At the end of a robot's forearm, a link must carry the bending wrist between two bearings and house the motor that bends it.

Distances are from the forearm's end face, along its axis:

- The forearm offers a 76 H7 pilot, a 6 mm dowel, and four M6 threads at ±30 and ±36 mm.
- The bending axis crosses at 214 mm. The wrist is 96 mm wide there and sweeps a radius of 86 mm.
- On one side of the wrist sits a reducer: 63 mm pilot, six M4 on 71 mm, seat 59 mm from the centre plane. On the other sits a bearing, 78 mm outside and 10 mm wide, starting 50 mm from it.
- The motor, 60 mm square and 110 mm long, lies across the link at 64 mm. It hangs on a plate in the plane of the reducer's seat, held by four M4 at 66 and 98 mm, 35.5 mm above and below the axis. The plate's slots let it slide 2 mm either way to tension the belt, which runs to the reducer 73 to 82 mm from the centre plane.
- Leads enter along the forearm's axis, through a rubber grommet that needs a seat of 62 mm, 12 mm deep. Those for the wrist go on by the bearing's side, where an M4 clip holds them at 113 mm.
- The wrist has a 3 mm gauge hole, which at its zero lies 14 mm short of the bending axis. The link needs one in the same plane.
- Wrist and load weigh 120 N, 395 mm out; allow for 2 g.
- Covers will close both sides against dust.
- 400 a year.

A hollow fork with a motor room, lead ways and two bearing seats suits a casting. At 400 a year I sand-cast it in aluminium A356 round one core, with 1.5° of draft, and mill the seats.

The cheeks stand 100 mm apart, which clears the wrist by 2 mm a side. The fork's root lies 94 mm from the bending axis, outside the 86 mm sweep. Each cheek has a pocket, one for the reducer's flange and the motor's plate and one for leads, and an 11 mm rim with eight M4 threads for its cover. The belt runs outside the cheek, within the cover.

Both bores on the bending axis are cut from the bearing's side, since a tool for the 63 mm pilot passes through the 78 mm one. That keeps them in line.

Four long M6 go in from between the cheeks, through a 15 mm root wall, so no flange stands outside. At 2 g wrist and load put 2 × 120 × 0.395 = 95 Nm on the joint, or about 800 N on each screw of a pair 60 mm away. A spigot 4 mm long centres the fork.

The part in CadQuery (millimetres):

```python
"""Wrist fork. x runs along the forearm's axis, with the forearm's end face at x = 411; y runs along the bending axis, toward the bearing's side."""

import math
import cadquery as cq

FOREARM = 625
DRAFT = 1.5
STOCK = 3
BLEND = 4
LEAD_IN = 0.8
PLAY = 0.03  # is added to the bearing's seat and the dowel's hole
WIDE_PLAY = 0.1  # comes off the spigot
PITCH, TAP_DRILL = 0.7, 3.3  # for M4
CLEAR, WASHER = 6.6, 12  # for M6
POINT = math.tan(math.radians(31)) / 2  # a drill's point, per mm of diameter


def polar(r, angle, x=0, y=0):
    return x + r * math.cos(math.radians(angle)), y + r * math.sin(math.radians(angle))


def corners(width, height, x=0, y=0):
    return [(x + a * width / 2, y + b * height / 2) for a, b in ((1, 1), (-1, 1), (-1, -1), (1, -1))]


def band(face, *circles):
    """The outline that runs anticlockwise round circles (x, y, r)."""
    spans = []
    for (x0, y0, r0), (x1, y1, r1) in zip(circles, circles[1:] + circles[:1]):
        out = math.degrees(math.atan2(y1 - y0, x1 - x0) - math.acos((r0 - r1) / math.hypot(x1 - x0, y1 - y0)))
        spans.append((polar(r0, out, x0, y0), polar(r1, out, x1, y1)))
    start, end = spans[0]
    wire = face.moveTo(*start).lineTo(*end)
    for a, b in spans[1:]:
        wire = wire.tangentArcPoint(a, relative=False).lineTo(*b)
    return wire.tangentArcPoint(start, relative=False).close()


def panel(x0, x1, y0, y1, r):
    return cq.Sketch().push([((x0 + x1) / 2, (y0 + y1) / 2)]).rect(x1 - x0, y1 - y0).reset().vertices().fillet(r)


def near(depth, x=0, z=0):
    """A face that looks to the reducer's side, along -y; its axes are the link's x and z."""
    return cq.Workplane(cq.Plane((x, -depth, z), (1, 0, 0), (0, -1, 0)))


def far(y, x=0, z=0):
    """A face that looks to the bearing's side, along y; its axes are the link's x and -z."""
    return cq.Workplane(cq.Plane((x, y, z), (1, 0, 0), (0, 1, 0)))


def front(x, y=0, z=0):
    """A face that looks along the link; its axes are the link's y and z."""
    return cq.Workplane(cq.Plane((x, y, z), (0, 1, 0), (1, 0, 0)))


def rear(x, y=0, z=0):
    """A face that looks back along the link; its axes are the link's y and -z."""
    return cq.Workplane(cq.Plane((x, y, z), (0, 1, 0), (-1, 0, 0)))


def ream_drill(d):
    return round(round(d * 2) / 2 - (0.2 if d < 13 else 0.5), 1)


def bore(body, face, spots, *profile):
    """Cuts a hole at each spot of a face, with a profile of (radius, depth)."""
    points = [(0, 0), *((r, -depth) for r, depth in profile)]
    tool = cq.Workplane("XZ").polyline(points).close().revolve(360, (0, 0, 0), (0, 1, 0)).val()
    return body.copyWorkplane(face).pushPoints(spots).cutEach(lambda loc: tool.moved(loc), True)


def blind_tap(body, face, spots, depth):
    """Cuts blind M4 threads, with room for the tap below them."""
    core, end = TAP_DRILL / 2, depth + 3 * PITCH
    return bore(body, face, spots, (2, 0), (2, depth), (core, depth), (core, end), (0, end + POINT * TAP_DRILL))


def seat(body, face, d, depth):
    """Cuts a round seat with a lead-in."""
    r = d / 2
    return bore(body, face, CENTRE, (r + LEAD_IN, 0), (r, LEAD_IN), (r, depth), (0, depth))


def section(x, half_y, half_z, n):
    """The outline across X at x. n: 2 an ellipse, 5 nearly square. Both halves lean in from z = 0 by the draft."""
    edges = []
    for high in (half_z, -half_z):
        lean = math.tan(math.radians(DRAFT)) * half_z * min(n - 2, 1)
        turns = [k * math.pi / 400 for k in range(401)]
        rise = [abs(math.sin(t)) ** (2 / n) if 0 < k < 400 else 0 for k, t in enumerate(turns)]
        fine = [cq.Vector(x, (half_y - lean * r) * math.copysign(abs(math.cos(t)) ** (2 / n), math.cos(t)), high * r) for t, r in zip(turns, rise)]
        run = [0]
        for a, b in zip(fine, fine[1:]):
            run.append(run[-1] + (b - a).Length)
        points = [fine[0]]
        for k in range(1, 12):
            s = run[-1] * k / 12
            i = max(j for j, length in enumerate(run) if length <= s)
            points.append(fine[i] + (fine[i + 1] - fine[i]) * ((s - run[i]) / (run[i + 1] - run[i])))
        points.append(fine[-1])
        ways = [cq.Vector(0, -lean, way * high).normalized() * (run[-1] / 12) for way in (1, -1)]
        edges.append(cq.Edge.makeSpline(points, tangents=ways, parameters=[float(k) for k in range(13)], scale=False))
    return cq.Wire.assembleEdges(edges)


def even(rows, count):
    """Rows at even steps, on curves that pass through the given ones and never overshoot them."""
    steps = [math.hypot(b[0] - a[0], max(abs(b[1] - a[1]), abs(b[2] - a[2]), 4 * abs(b[3] - a[3]))) for a, b in zip(rows, rows[1:])]
    rates = [[(v - u) / h for u, v in zip(a, b)] for a, b, h in zip(rows, rows[1:], steps)]
    slopes = [rates[0], *([2 * p * q / (p + q) if p * q > 0 else 0 for p, q in zip(a, b)] for a, b in zip(rates, rates[1:])), rates[-1]]
    out = []
    for i in range(count):
        s, k = i * sum(steps) / (count - 1), 0
        while k < len(steps) - 1 and s > steps[k]:
            s, k = s - steps[k], k + 1
        t, h = s / steps[k], steps[k]
        out.append([(1 + 2 * t) * (1 - t) ** 2 * a + t * (1 - t) ** 2 * h * p + t * t * (3 - 2 * t) * b + t * t * (t - 1) * h * q for a, b, p, q in zip(rows[k], rows[k + 1], slopes[k], slopes[k + 1])])
    return out


def flowing(rows, count=16):
    """A smooth solid along X through rows (x, half width, half height, fullness)."""
    return cq.Workplane(obj=cq.Solid.makeLoft([section(*row) for row in even(rows, count)]))


CENTRE = [(0, 0)]
PIN_REACH = 6
WAVE_CIRCLE = 71
WAVE_CASE = 63
COLLAR_X = 411
COLLAR_SPOTS, COLLAR_PILOT, COLLAR_PILOT_LENGTH = corners(60, 72), 76, 4
COLLAR_DOWEL = 6
COLLAR_DOWEL_SPOT = polar(46, 22)
BELT_PITCH = 5
PULLEY_TEETH = 25
BELT_TEETH = 85
MOTOR_5_X = FOREARM - (BELT_TEETH - PULLEY_TEETH) * BELT_PITCH / 2
MIDDLE_X, SPAN = (MOTOR_5_X + FOREARM) / 2, FOREARM - MOTOR_5_X
FORK_R, FORK_SIDE, FORK_GAP, FORK_ROOT = 53, 69, 50, 531
FORK_POCKET_R, SEAT_5 = 42, 59
FORK_NECK = [(COLLAR_X - COLLAR_PILOT_LENGTH - 2 * STOCK, 50, 50, 4), (419, 50, 50, 4), (425, 47, 47, 4), (433, 47, 47, 4), (450, 52, 50, 4), (470, 54, 49, 4)]  # collar, waist and shoulder
FORK_WINDOW = panel(MOTOR_5_X - 32.5, MOTOR_5_X + 35, -31, 31, 7)
BEARING_5 = (60, 78, 10)  # 61812; its outer ring floats, as the reducer's bearing places the wrist
FAR_FLOOR, ROOT_WALL, ROOT_SINK = FORK_GAP + BEARING_5[2], 15, 3
NECK_SEAT, ZERO_5 = (62, 12), -14  # of the grommet that grips the wrist's leads, and x of the gauge holes from the bending axis
COVER_SCREW_R = 47.5
COVER_SPOTS = [*((x, way * COVER_SCREW_R) for x in (MOTOR_5_X, MIDDLE_X, FOREARM) for way in (1, -1)), (MOTOR_5_X - COVER_SCREW_R, 0), (FOREARM + COVER_SCREW_R, 0)]
MOTOR_PLATE_SPOTS = corners(32, 71, MOTOR_5_X + 18)

# body, with the wrist's gap drafted to both sides of the parting plane
fork = near(-FORK_SIDE, MIDDLE_X).slot2D(SPAN + 2 * FORK_R, 2 * FORK_R).extrude(2 * FORK_SIDE)
fork = fork.union(flowing(FORK_NECK, 20))
slope = 60 * math.tan(math.radians(DRAFT))
gap = (
    cq.Workplane("XY", origin=(0, 0, -60))
    .placeSketch(panel(FORK_ROOT - slope, 720, -FORK_GAP - slope, FORK_GAP + slope, 12))
    .extrude(60, taper=DRAFT)
)
fork = fork.cut(gap).cut(gap.mirror("XY"))

# the motor's room, the ways to the forearm and for its screws, and the window in the bearing's side
room_end = FORK_ROOT - ROOT_WALL - 10
room = (
    band(near(-44), (MOTOR_5_X - 8, 0, 38), (room_end, -34, 10), (room_end, 34, 10))
    .extrude(88)
    .faces("<Y")
    .edges()
    .fillet(BLEND)
)
screw_ways = front(COLLAR_X + 38).pushPoints(COLLAR_SPOTS).circle(6).extrude(room_end - COLLAR_X - 38)
lead_way = front(COLLAR_X - 15).circle(29).extrude(MOTOR_5_X - 20 - COLLAR_X + 15)
far_window = band(far(30), (MOTOR_5_X, 0, 39), (MOTOR_5_X + 26, -27, 10), (MOTOR_5_X + 26, 27, 10)).extrude(FORK_SIDE - 30)
fork = fork.cut(room.union(screw_ways).union(lead_way).union(far_window))

# collar face and spigot
fork = fork.cut(front(COLLAR_X - 20).circle(80).extrude(20 - COLLAR_PILOT_LENGTH))
fork = fork.cut(front(COLLAR_X - 20).circle(80).circle((COLLAR_PILOT - WIDE_PLAY) / 2).extrude(20))

# pockets under the covers, and the motor's window
for floor in (near(SEAT_5, MIDDLE_X), far(FAR_FLOOR, MIDDLE_X)):
    fork = fork.cut(floor.slot2D(SPAN + 2 * FORK_POCKET_R, 2 * FORK_POCKET_R).extrude(12))
fork = fork.cut(near(SEAT_5).placeSketch(FORK_WINDOW).extrude(-18))

# reducer's side: bend reducer, motor plate and cover
fork = seat(fork, near(SEAT_5, FOREARM), WAVE_CASE, SEAT_5 - FORK_GAP + 1)
fork = fork.copyWorkplane(near(SEAT_5, FOREARM)).polarArray(WAVE_CIRCLE / 2, 0, 360, 6).hole(4, SEAT_5 - FORK_GAP + 1)
fork = blind_tap(fork, near(SEAT_5), MOTOR_PLATE_SPOTS, 9)
fork = blind_tap(fork, near(FORK_SIDE), COVER_SPOTS, 9)

# bearing's side: bearing, cover and lead clip
fork = seat(fork, far(FAR_FLOOR, FOREARM), BEARING_5[1] + PLAY, BEARING_5[2] + 1)
fork = blind_tap(fork, far(FORK_SIDE), COVER_SPOTS, 9)
fork = blind_tap(fork, far(FAR_FLOOR, FORK_ROOT - 7, -16), CENTRE, 10)

# collar screws, dowel and grommet
fork = fork.copyWorkplane(rear(COLLAR_X)).pushPoints(COLLAR_SPOTS).hole(CLEAR, 42)
dowel, core, reach = COLLAR_DOWEL + PLAY, ream_drill(COLLAR_DOWEL + PLAY), PIN_REACH + 1
fork = bore(
    fork,
    rear(COLLAR_X, *COLLAR_DOWEL_SPOT),
    CENTRE,
    (dowel / 2, 0),
    (dowel / 2, reach),
    (core / 2, reach),
    (core / 2, reach + 1),
    (0, reach + 1 + POINT * core),
)
fork = seat(fork, rear(COLLAR_X - COLLAR_PILOT_LENGTH), *NECK_SEAT)
fork = fork.copyWorkplane(front(FORK_ROOT)).pushPoints(COLLAR_SPOTS).hole(WASHER + 1, ROOT_SINK)
fork = fork.copyWorkplane(front(FORK_ROOT - ROOT_SINK)).pushPoints(COLLAR_SPOTS).hole(CLEAR, ROOT_WALL)

# Mastering: each axis has one such hole on either link. At its zero the two lie in one plane, and take the pins of a gauge
gauge_face = cq.Workplane("XY", origin=(FOREARM + ZERO_5, FORK_GAP + 7, FORK_R))
core = ream_drill(3)
fork = bore(fork, gauge_face, CENTRE, (1.5, 0), (1.5, 6), (core / 2, 6), (0, 6 + POINT * core))

result = fork
```
